Three of these cross-members tie together the side walls of a benchtop dispenser's base and carry the slide unit of its work table; 900 are needed a year. The walls' inner faces are 631.6 mm apart, and each has clearance holes for two M6 screws, 10 mm fore and aft of a hole for a 5 mm dowel, all on a line 9.5 mm below the plane on which the deck rests. From mid-length, the slide unit bolts down through the 3 mm deck with M5 screws at ±62.5 mm and is located, on the front and rear bars only, by a 5 mm dowel 60 mm to the right and 12 mm back, the deck lids take M3 screws at ±160 and ±285 mm, and the worst load is 130 N shared by the two M5 points, where a steady sag of 0.5 mm can be taught out.

The load is small and the span long, so sag decides the section. Stock 6061-T6 bar of 38.1 x 19.05 mm, laid flat, has I = 21,950 mm⁴. With free ends it sags 0.43 mm under 65 N at each M5 point, inside the 0.5 mm allowed. Stress stays below 10 MPa even if the M5 and dowel holes are counted as cut right through.

Using the stock section as it comes leaves only sawing to 631.6 mm, drilling, reaming and tapping. The 38.1 mm width takes both M6 threads in each end, 16 mm deep, with the dowel between them. The 19.05 mm height puts that row on the bar's centre line.

Dowel holes are reamed to 4.99 mm for a press fit and 8 mm deep, so a 16 mm dowel stands half out. All three bars are drilled alike, but the middle one's upper dowel hole stays empty, as the deck has no hole above it. The M5 threads are 13 mm deep, since they hold in aluminium, and do not break through below.

The part in CadQuery (millimetres):

```python
"""Deck bar."""

import math
import cadquery as cq

PITCH = {3: 0.5, 5: 0.8, 6: 1}
FRAME_DOWEL = 5
TIGHT = -0.01
LEAD_IN = 0.5
BOTH = (-1, 1)
BASE_W = 657
FRAME_T = 12.7
BAR_W, BAR_H, BAR_SCREWS = 38.1, 19.05, 20
DECK_SCREW_X = (160, 285)
BED_DOWEL = (60, 12)
INNER = BASE_W / 2
SPAN = INNER - FRAME_T
Y_HOLD_V = 62.5


def tapped(m, depth):
    """A cutter for a blind tapped hole, down from the origin."""
    pitch = PITCH[m]
    r = round(m - pitch, 1) / 2
    return turned([(0, 0), (m / 2, 0), *drilled(m / 2, depth, r, depth + 2.5 * pitch)])


def dowel_hole(d, depth):
    """A cutter for a blind reamed hole with a chamfer at its mouth."""
    r = round(d - 0.2, 1) / 2
    return turned([(0, 0), (d / 2 + LEAD_IN, 0), (d / 2, -LEAD_IN), *drilled(d / 2, depth, r, depth + 0.5)])


def drilled(wide, thread, r, depth):
    """The lower profile of a blind hole, with its drill point."""
    return [(wide, -thread), (r, -thread), (r, -depth), (0, -depth - r / math.tan(math.radians(59)))]


def turned(points):
    """A solid of revolution about z through (radius, z)."""
    return cq.Workplane("XZ").polyline(points).close().revolve(360, (0, 0), (0, 1)).val()


def place(cutter, plane, points):
    """The cutter at each point of a plane whose normal points out of the part."""
    return cq.Workplane(plane).pushPoints(points).eachpoint(lambda loc: cutter.moved(loc), True)


dowel = dowel_hole(FRAME_DOWEL + TIGHT, 8)
top = cq.Plane(origin=(0, 0, BAR_H / 2), xDir=(1, 0, 0), normal=(0, 0, 1))

result = cq.Workplane("XY").box(2 * SPAN, BAR_W, BAR_H)

for s in BOTH:
    end = cq.Plane(origin=(s * SPAN, 0, 0), xDir=(0, 1, 0), normal=(s, 0, 0))
    result = result.cut(place(tapped(6, 16), end, [(j * BAR_SCREWS / 2, 0) for j in BOTH]))
    result = result.cut(place(dowel, end, [(0, 0)]))

# Y bed
result = result.cut(place(tapped(5, 13), top, [(s * Y_HOLD_V, 0) for s in BOTH]))
result = result.cut(place(dowel, top, [BED_DOWEL]))

# deck
result = result.cut(place(tapped(3, 8.5), top, [(s * x, 0) for s in BOTH for x in DECK_SCREW_X]))
```
